- Keeps dust and spatter off a spool of welding wire, while the operator can see how much is left.
- Datum: the steel post's face, on the spool's level axis; plus is outward.
- Spool: 270 mm across, from 6.6 to 106.6 mm; it must slide off outward by hand.
- Behind the spool turns the flange of its hub, 104 mm across, from 2.6 to 6.6 mm.
- Wire: wound from 59 to about 130 mm radius over 90 mm of width. It leaves at the rear, upward, to a fixed guide 95 mm behind and 188 mm above the axis, 57 mm out.
- The spindle's foot, 42 mm across, is screwed to the post by three M8 on a 26 mm circle, one of them level with the axis, in front. Steel washers, 16 mm across and 1.6 mm thick, lie between foot and post.
- The spool's weight must not rest on this part.
- Quantity: 4,000 a year.

A clear, shallow drum, open toward the operator, does the job. PETG is tough and forms easily. Drawing one sheet over a plug suits 4,000 a year and asks only for 3° of draft and a 14 mm radius at the closed end. The model shows 1.5 mm throughout, which is the sheet before drawing. If that is clamped 400 mm square, the floor stays close to 1.5 mm, but the side thins to about 0.8 mm on average. That is enough for a side that carries only itself.

It is 304 mm across at the open rim and 108 mm deep, so it just covers the spool's outer flange. The closest gap to the spool, at the floor and its corner, is about 5 mm. The hub's flange turns closer, 1.1 mm off the floor, so the floor must come out flat.

The floor lies between post and spindle. Three 16.5 mm holes let the steel washers pass through it. If they are a full 1.6 mm thick and the floor no thicker than its 1.5 mm sheet, the spindle clamps on steel and the plastic carries nothing. That leaves only 0.1 mm, and plain M8 washers may be anything from 1.4 to 1.8 mm thick: with the thinnest, the foot would press on the plastic. So the washers must be ordered or picked at 1.6 mm or more; the sheet may then run 5% over, to 1.58 mm. A thicker sheet, taken to stiffen the side, would undo this.

As the spool empties, the wire crosses the rim between about 49 and 34° behind upright. A window centred at 41°, 66 mm round the rim and 62 mm wide, takes that range and the wire's sideways travel.

The model, in build123d:

```python
"""Spool cover, drawn from the post's face outward along Z, with its window at -Y. Fitted, it is turned so that the window lies 41 degrees behind upright."""

import math
from collections import namedtuple
from build123d import *

DRAFT = 1.5
LEAD_IN = 0.5
PITCH = {3: 0.5, 4: 0.7, 5: 0.8, 6: 1, 8: 1.25, 10: 1.5, 12: 1.75, 32: 1.5}
POST_Y = 120
CONDUIT_Y = 177
WIRE_WINDOW, WIRE_WINDOW_ANGLE = (66, 62), 41  # in the cover, rearward of upright
GUARD_D, GUARD_H, GUARD_T = 304, 108, 1.5
SPINDLE_CIRCLE = 26
FWD = (1, 0, 0)
LEFT = (0, 1, 0)
RIGHT = (0, -1, 0)
UP = (0, 0, 1)
DOWN = (0, 0, -1)


def at(x, y, z, way=UP, across=None):
    """A place whose z points along way."""
    return Plane((x, y, z), x_dir=across or ((0, way[0], 0) if way[0] else FWD), z_dir=way).location


def ring(centre, circle, count, start=None):
    """Places on a bolt circle; unless start is given, they straddle the x axis."""
    start = 180 / count if start is None else start
    return [centre * Rot(0, 0, start + 360 * k / count) * Pos(circle / 2, 0) for k in range(count)]


def oblong(u0, u1, v0, v1, r):
    """The corner circles of a rounded rectangle."""
    return [(u0 + r, v0 + r, r), (u1 - r, v0 + r, r), (u1 - r, v1 - r, r), (u0 + r, v1 - r, r)]


def contour(circles, inset=0, axis="Z", height=0):
    """Arcs and tangents, anticlockwise round circles (u, v, r); a negative r bends the outline inward."""
    point = {"X": lambda u, v: (height, u, v), "Y": lambda u, v: (u, height, v), "Z": lambda u, v: (u, v, height)}[axis]

    def on(circle, angle):
        u, v, r = circle
        return point(u + (r - inset) * math.cos(angle), v + (r - inset) * math.sin(angle))

    if len(circles) == 1:
        u, v, r = circles[0]
        return Wire.make_circle(r - inset, Plane(point(u, v), z_dir={"X": FWD, "Y": LEFT, "Z": UP}[axis]))
    pairs = list(zip(circles, circles[1:] + circles[:1]))
    normals = [math.atan2(b[1] - a[1], b[0] - a[0]) - math.acos((a[2] - b[2]) / math.dist(a[:2], b[:2])) for a, b in pairs]
    edges = []
    for k, (a, b) in enumerate(pairs):
        start, end = normals[k - 1], normals[k]
        turn = (end - start) % math.tau - math.tau * (a[2] < 0)
        edges += [Edge.make_three_point_arc(on(a, start), on(a, start + turn / 2), on(a, end)), Edge.make_line(on(a, end), on(b, end))]
    return Wire(edges)


def slab(circles, axis, low, high, widest=None, rounds=(0, 0), inset=0, draft=DRAFT):
    """A contour drawn from low to high along the axis, with draft from where it is widest, and its two rims rounded."""
    widest = low if widest is None else widest
    levels = [low, widest, high] if low < widest < high else [low, high]
    slope = math.tan(math.radians(draft))
    solid = Solid.make_loft([contour(circles, inset + slope * abs(h - widest), axis, h) for h in levels], ruled=True)
    for end, radius in zip((0, -1), rounds):
        if radius:
            solid = solid.fillet(radius, solid.faces().sort_by(getattr(Axis, axis))[end].edges())
    return solid


def turned(profile, place=Location()):
    """A profile of (r, z) or (r, z, corner radius), revolved about z."""
    with BuildPart() as blank:
        with BuildSketch(Plane.XZ) as half:
            Polygon(*[corner[:2] for corner in profile], align=None)
            for r, z, radius in (corner for corner in profile if len(corner) == 3):
                fillet(half.vertices().sort_by_distance((r, z, 0))[0], radius)
        revolve(axis=Axis.Z)
    return place * blank.part.solid()


def rod(place, d, low, high):
    return place * Solid.make_cylinder(d / 2, high - low, Plane.XY.offset(low))


Cut = namedtuple("Cut", "kind name places size depth raw", defaults=(0, 0))


def drilled(name, places, d, depth):
    return Cut("drill", name, places, d, depth)


def cutters(cut):
    """What a machined feature takes away."""
    if cut.kind == "notch":
        return [place * slab([(0, 0, cut.size / 2), (cut.raw, 0, cut.size / 2)], "Z", -cut.depth, 0, draft=0) for place in cut.places]
    if cut.kind == "slot":
        outline = Face(contour([(-cut.raw, 0, cut.size / 2), (cut.raw, 0, cut.size / 2)]))
        return [place * Solid.extrude(outline, (0, 0, -cut.depth)) for place in cut.places]
    if cut.kind in ("collar", "land"):
        return [turned([(cut.raw / 2, 0), (cut.size / 2, 0), (cut.size / 2, cut.depth), (cut.raw / 2, cut.depth)], place) for place in cut.places]
    if cut.kind == "pocket":
        length, width = cut.size
        return [place * slab(oblong(-length / 2, length / 2, -width / 2, width / 2, 6), "Z", 0, cut.depth, draft=0) for place in cut.places]
    if cut.kind in ("face", "back face"):
        if isinstance(cut.size, tuple):
            length, width = cut.size
            return [place * Solid.make_box(length, width, cut.depth, Plane((-length / 2, -width / 2, 0))) for place in cut.places]
        return [rod(place, cut.size, 0, cut.depth) for place in cut.places]
    r, floor = cut.size / 2, -cut.depth
    if cut.kind == "groove":
        return [turned([(cut.raw / 2, floor), (r, floor), (r, 0), (cut.raw / 2, 0)], place) for place in cut.places]
    wall = [(r, floor), (r, -LEAD_IN), (r + LEAD_IN, 0)] if cut.kind == "seat" else [(r, floor), (r, 0)]
    if cut.kind in ("tap", "ream"):
        core, end = (r - PITCH[cut.size] / 2, -cut.raw) if cut.kind == "tap" else (r - 0.1, floor - 1)
        wall = [(core, end), (core, floor), *wall]
    point = wall[0][0] * math.tan(math.radians(20)) * (cut.kind in ("drill", "tap", "ream"))
    tool = turned([(0, wall[0][1] - point), *wall, (0, 0)])
    return [place * tool for place in cut.places]


def machine(cuts):
    """Cuts the features out of the piece that is being built, one after another."""
    for cut in cuts:
        add(cutters(cut), mode=Mode.SUBTRACT)


GUARD_CUTS = [
    drilled("spacing washers", ring(at(0, 0, 0, DOWN), SPINDLE_CIRCLE, 3, -WIRE_WINDOW_ANGLE), 16.5, 4),  # the spindle is clamped through steel
    Cut("pocket", "wire window", [at(0, 12 - GUARD_D / 2, CONDUIT_Y - POST_Y, RIGHT)], WIRE_WINDOW, 13),
]


def guard_form(inset, height=GUARD_H):
    return slab([(0, 0, GUARD_D / 2)], "Z", inset, height, height, rounds=(14 - inset, 0), inset=inset - (height - GUARD_H) * math.tan(math.radians(3)), draft=3)


with BuildPart() as cover:
    add(guard_form(0))
    add(guard_form(GUARD_T), mode=Mode.SUBTRACT)
    machine(GUARD_CUTS)

result = cover.part
```
